This is the gantry's corner post through which all its cables rise; we need 24 a year. Datum: post centre, floor level; x points along the beam.

- Below: a 12 mm foot plate, welded on.
- Above: a head 100 mm square, seated at z = 1080. Its 92 mm spigot reaches 64 down, with its face at x = 47. A groove down the middle of its -x side, 1.5 deep, makes room for a tube's weld bead.
- The beam's end bears at x = 50. Two M8 screws at y = ±33, z = 1029 clamp post and spigot to it, driven from the -x side with 13 mm heads.
- On the +y face: a connector at z = 200 (opening 35 x 60, four M4 at x = ±16, ±41.5 from its middle), an M6 earth stud at z = 300, and a cable trough on two M6 at x = 33, z = 966 and 988.
- Four lines of up to 8 mm and three 3 mm leads leave at z = 978.

In a runaway the post takes 1.4 kN along x at z = 1174. Indoors, dry.

The spigot's face at 47 and the beam's end at 50 leave a 3 mm wall, and the head asks for 100 mm outside. That is a stock square tube in S235, sawn to 1,068 mm and drilled in a jig; the connector's opening is milled. The tube goes into the jig with its weld seam toward -x, where the spigot has its groove: on any other wall the bead would foul the spigot.

In a runaway the foot sees 1.4 kN x 1.16 m, about 1.6 kN m. With a section modulus near 35,000 mm³ that is some 46 MPa.

The connector's opening is in the +y wall, centred on x = 0. For a push along x this is the neutral axis, so the cut costs almost no strength.

The beam screws pass through 9 mm holes in the +x wall. Opposite them, 15 mm holes let their heads and the key in.

Three millimetres hold only three turns of an M6 thread. The earth stud and trough therefore get 9 mm holes for rivet nuts, and the connector's M4 screws get 6 mm ones. The cables leave through a 32 mm hole, which has room for a grommet round the bundle.

The part in CadQuery (millimetres):

```python
"""Cable post."""

import cadquery as cq


def pair(half, middle=0):
    return (middle - half, middle + half)


CLEAR = {3: 3.4, 4: 4.5, 5: 5.5, 6: 6.6, 8: 9, 10: 11, 12: 13}
RIVET_NUT = {4: (6, 11, 6), 5: (7, 13, 8), 6: (9, 16, 9)}  # hole, length, thread
SPAN_X = 1500
POST = 100
POST_WALL, POST_R = 3, 6
FOOT_T = 12
NECK_Z = 1080
ACCESS_D = 15  # key holes for the beam screws
PLUG_Z, EARTH_Z, CABLE_OUT_Z, CABLE_HOLE = 200, 300, 978, 32
PLUG_CUT_OUT, PLUG_SCREWS = (35, 60, 6), [(x, z) for x in pair(16) for z in pair(41.5)]  # size 10B bulkhead housing
XB_Z = 1020
XB_PORTS = [(y, 9) for y in pair(33)]
XT_Z = 950
XT_SCREWS = [(717, z) for z in (16, 38)]


def square_bar(size, r):
    return (
        cq.Workplane("XY", origin=(0, 0, FOOT_T))
        .rect(size, size)
        .extrude(NECK_Z - FOOT_T)
        .edges("|Z")
        .fillet(r)
    )


def make_cable_post():
    """The X beam meets the +x wall."""
    tube = square_bar(POST, POST_R).cut(square_bar(POST - 2 * POST_WALL, POST_R - POST_WALL))

    ports = [(y, XB_Z + z) for y, z in XB_PORTS]
    tube = (
        tube.copyWorkplane(cq.Workplane("YZ", origin=(-POST / 2, 0, 0)))
        .pushPoints(ports)
        .circle(ACCESS_D / 2)
        .cutBlind(POST_WALL)
        .copyWorkplane(cq.Workplane("YZ", origin=(POST / 2, 0, 0)))
        .pushPoints(ports)
        .circle(CLEAR[8] / 2)
        .cutBlind(-POST_WALL)
    )

    trough_screws = [(SPAN_X / 2 - x, XT_Z + z) for x, z in XT_SCREWS]
    tube = (
        tube.copyWorkplane(cq.Workplane("XZ", origin=(0, POST / 2, 0)))
        .pushPoints(trough_screws + [(0, EARTH_Z)])
        .circle(RIVET_NUT[6][0] / 2)
        .cutBlind(POST_WALL)
        .copyWorkplane(cq.Workplane("XZ", origin=(0, POST / 2, 0)))
        .pushPoints([(0, CABLE_OUT_Z)])
        .circle(CABLE_HOLE / 2)
        .cutBlind(POST_WALL)
        .copyWorkplane(cq.Workplane("XZ", origin=(0, POST / 2, 0)))
        .pushPoints([(x, PLUG_Z + z) for x, z in PLUG_SCREWS])
        .circle(RIVET_NUT[4][0] / 2)
        .cutBlind(POST_WALL)
    )

    width, height, r = PLUG_CUT_OUT
    plug = (
        cq.Workplane("XZ", origin=(0, POST / 2, PLUG_Z))
        .rect(width, height)
        .extrude(POST_WALL)
        .edges("|Y")
        .fillet(r)
    )
    return tube.cut(plug)


result = make_cable_post()
```
